Needed: 80 a year, four for each weather vane. The arm carries one compass letter out from a hub on the vane's fixed post. Distances are from the post's axis.

- The hub has a level socket, 14.1 mm in diameter, from 50 mm inward. The post inside it has a radius of 21 mm and must not be touched.
- An M6 set screw comes up from below at 42 mm. It must keep the arm in and the letter upright, and the arm must come out again when it is loosened.
- The letter begins at 518 mm. Its tang is 5 mm thick, 13 mm high and 22 mm long, stands upright, and is crossed by a 3 mm pin 11 mm from the arm's end.

In a storm the largest letter is pushed sideways with 16 N, about 80 mm beyond the arm's end, and the arm itself with 10 N. It hangs in the weather for decades.

At the hub's face the storm bends the arm with 16 × 0.55 + 10 × 0.23 = 11 Nm. A 14 mm rod has a section modulus of 269 mm³, so the stress is about 41 MPa. 316 stainless carries that easily and does not rust in the socket. The arm is faced on the lathe to 494 mm, which leaves 3 mm between its inner end and the post. A 1 mm chamfer helps it into the hub.

The outer end has a slot 5.25 mm wide and 22.25 mm deep, with a 3.1 mm cross hole for the pin. Both are milled in one set-up. The set screw lands on a flat sunk 1.5 mm into the underside. The flat stops the arm from rolling, and since it is only 8 mm long, its ends stop the arm from sliding out.

The model, in CadQuery:

```python
"""Arm. The origin is the middle of its outer end, 518 mm from the post's axis; z points away from the post, and +x is down."""

import cadquery as cq

FIT = 0.1
CUT = 0.25
ARM_D = 14
ARM_TO = 518
ARM_FROM, ARM_CHAMFER, ARM_SCREW = 24, 1, 42
ARM_FLAT, NOTCH_W = 5.5, 8  # a set screw on this sunk flat keeps the arm in and its letter upright
LETTER_T = 5
TANG_L = 22
PIN_D = 3
PIN_AT = 11

arm = (
    cq.Workplane("XY")
    .circle(ARM_D / 2)
    .extrude(-(ARM_TO - ARM_FROM))
    .faces("<Z")
    .edges()
    .chamfer(ARM_CHAMFER)
)
slot = cq.Workplane("XY").box(ARM_D, LETTER_T + CUT, 2 * (TANG_L + CUT))
pin = (
    cq.Workplane("XZ")
    .center(0, -PIN_AT)
    .circle((PIN_D + FIT) / 2)
    .extrude(ARM_D, both=True)
)
notch = (
    cq.Workplane("XY")
    .box(ARM_D, ARM_D, NOTCH_W)
    .translate((ARM_FLAT + ARM_D / 2, 0, ARM_SCREW - ARM_TO))
)

result = arm.cut(slot).cut(pin).cut(notch)
```
